This part closes the underside of a robot's foot, protecting the wiring room from spray and dust to IP65. It lies in a round recess of 87 mm radius, whose seat is 7 mm above the pedestal that the foot stands on; nothing may touch the pedestal. The seat has six M3 threads, 8 mm deep and evenly spaced on a radius of 82.5 mm. Inside them, from radius 76 to 79 mm, a soft foam ring stands 0.65 mm proud and has to be pressed level with the seat. The room within is open and puts no load on the part. It is taken off now and then for service, at 0 to 50 °C. Make 1,500 a year.

The only load is the push of a soft foam ring, so a flat disc will do. I cut it by laser from 2 mm aluminium 5052-H32, which resists damp well. With no bends or formed edges it needs no tool of its own.

The radius is 86.5 mm, 0.5 mm less than the recess, so it drops in by hand. Six 3.4 mm holes match the threads. They leave 2.3 mm of metal to the rim and 1.8 mm to the foam, so the seal stays unbroken inside the screws.

Height decides the thickness as well. The plate takes 2 mm of the 7 mm and an M3 socket head 3 mm, which leaves 2 mm above the pedestal without countersinks. An M3 × 8 screw then has 6 mm in the foot's thread.

CAD program (build123d, mm):

```python
"""Floor plate. Its underside is at z = 0, 5 mm above the pedestal."""

from build123d import *

CLEAR = {2.5: 2.9, 3: 3.4, 4: 4.5, 5: 5.5, 6: 6.6}
FLOOR_R = 87
FLOOR_PLATE = 2
FLOOR_BOLT_R = 82.5
FLOOR_SCREWS = 6
FLOOR_SCREW = (3, 8)

with BuildPart() as plate:
    with BuildSketch():
        Circle(FLOOR_R - 0.5)
        with PolarLocations(FLOOR_BOLT_R, FLOOR_SCREWS):
            Circle(CLEAR[FLOOR_SCREW[0]] / 2, mode=Mode.SUBTRACT)
    extrude(amount=FLOOR_PLATE)

result = plate.part
```
